Where a robot's arm meets its body, a child must neither see the steel yoke nor reach it. Design the cover; 2,000 a year, the same piece left and right.

Origin: where the arm's fore-and-aft roll axis crosses the sideways pitch axis. The yoke's web is 2 thick and 20 high, with its outer face 21 toward the body and its corners at radius 23.3 from the roll axis. It has two 2.3 holes, 13 before and behind the pitch axis. A 22 mm hub runs from the web to the body, whose flat pad lies at 28.5.

The arm's sleeve swings round the roll axis, 12 to 83° outward from hanging. Its inside clears radius 26.3 in the middle and about 25 at 15 to either side. The sleeve has a 26 wide slot for whatever surrounds the hub. The arm's servo swings with it; at 12° its inner face leans 30° outward, 12.5 from the roll axis.

No gap may reach 5 mm. There is no load but fingers.

Two things need covering: the hub between yoke and body, and the slot that the sleeve leaves open as it swings. One ABS moulding does both. It carries no load, and coloured plastic needs no paint.

A round neck of 25 mm surrounds the hub, with 0.5 mm of play in the slot and 0.5 mm to the body's pad. Behind the slot lies a curved shield, about half a ring round the roll axis. It is 28.5 to 29 mm wide, so it overlaps the slot by at least 1.2 mm on each side. Its outside radius is 25.7 mm in the middle and falls to about 24.5 mm at the edges, to follow the sleeve; its inside radius of 23.4 mm just clears the yoke's corners.

The shield's lower end is bevelled to stay 0.4 mm off the servo when the arm hangs on its stop. Two tapered pegs enter the yoke's holes and locate the cap while its bond sets.

CAD program (CadQuery, mm):

```python
"""Shoulder cap. The pink neck round the hub, with a shield that shuts the sleeve's slot from inside. It is pegged and bonded to the yoke."""

import math
import cadquery as cq

DRAFT = 0.7
FAR = 400
SHOULDER_X = 131
ROLL_RANGE = (15, 80)
ARM_OVERRUN = 3
SHEET = 2
LARGE = dict(width=25, nose=10, tail=35, thick=30, horn=20, circle=14, thread=3, holes=((-10, -18), (10, -18), (-10, -31), (10, -31)))
SHOULDER_PAD = ((48, 102.5, 0), (59, 99.5, 1), (86, 78, 12))  # from its face inward: diameter, x from the robot's middle (as SHOULDER_X), and how far its middle lies under the axis
CAP_R, CAP_EDGE_R, CAP_INSIDE, CAP_HALF, CAP_ARC = 25.7, 24.5, 23.4, 14.4, (0, 182)  # the shield under the sleeve's slot
GUARD_PLAY = 0.4  # what the shield keeps clear of the servo at the hard stop
CAP_NECK, CAP_PLAY, ROLL_SERVO_TURN = 25, 0.5, 18  # the servo lies turned outward
YOKE_WEB = 19
HUB_D = 22


def cone(d, start, end, angle=DRAFT, y=0):
    """A rod along x, of diameter d at its start, which widens toward its end, or narrows if the angle is negative."""
    long = abs(end - start)
    return cq.Workplane(obj=cq.Solid.makeCone(
        d / 2, d / 2 + long * math.tan(math.radians(angle)), long,
        cq.Vector(start, y, 0), cq.Vector(1 if end > start else -1, 0, 0),
    ))


CAP_PEGS = 26
CAP_PEG_D = 2


def roll_servo_room(play):
    """All from the roll servo's inner side outward, with the arm down on its stop."""
    side = LARGE["width"] / 2 + play
    return (
        cq.Workplane("XY")
        .box(side + FAR, 2 * FAR, FAR, centered=(False, True, False))
        .translate((-side, 0, -FAR))
        .rotate((0, 0, 0), (0, 1, 0), ARM_OVERRUN - ROLL_RANGE[0] - ROLL_SERVO_TURN)
    )


web = YOKE_WEB + SHEET
edge = CAP_HALF + 0.3
shield = (
    cq.Workplane("YZ")
    .moveTo(-edge, -CAP_EDGE_R)
    .spline([(0, -CAP_R), (edge, -CAP_EDGE_R)], includeCurrent=True)
    .lineTo(edge, -5)
    .lineTo(-edge, -5)
    .close()
    .revolve(CAP_ARC[1] - CAP_ARC[0], (0, 0, 0), (1, 0, 0))
    .rotate((0, 0, 0), (0, 1, 0), CAP_ARC[0])
)

# the shield's drafted sides
narrow = CAP_HALF - 0.2
wide = narrow + 35 * math.tan(math.radians(DRAFT))
sides = (
    cq.Workplane("XY")
    .polyline([(-30, -narrow), (5, -wide), (5, wide), (-30, narrow)])
    .close()
    .extrude(35, both=True)
)

inside = (
    cq.Workplane("XZ")
    .circle(CAP_INSIDE)
    .extrude(20, both=True)
    .intersect(
        cq.Workplane("XY")
        .box(web + 40, 100, 100, centered=(False, True, True))
        .translate((-web, 0, 0))
    )
)

result = (
    shield.intersect(sides)
    .union(cone(CAP_NECK, -web, -(SHOULDER_X - SHOULDER_PAD[0][1] - CAP_PLAY), -DRAFT))
    .cut(inside)
    .cut(roll_servo_room(GUARD_PLAY))
    .cut(cone(HUB_D + 0.2, -30, -YOKE_WEB))
)
for s in (-1, 1):
    result = result.union(cone(CAP_PEG_D, -web, -(YOKE_WEB + 0.2), -8, y=s * CAP_PEGS / 2))
```
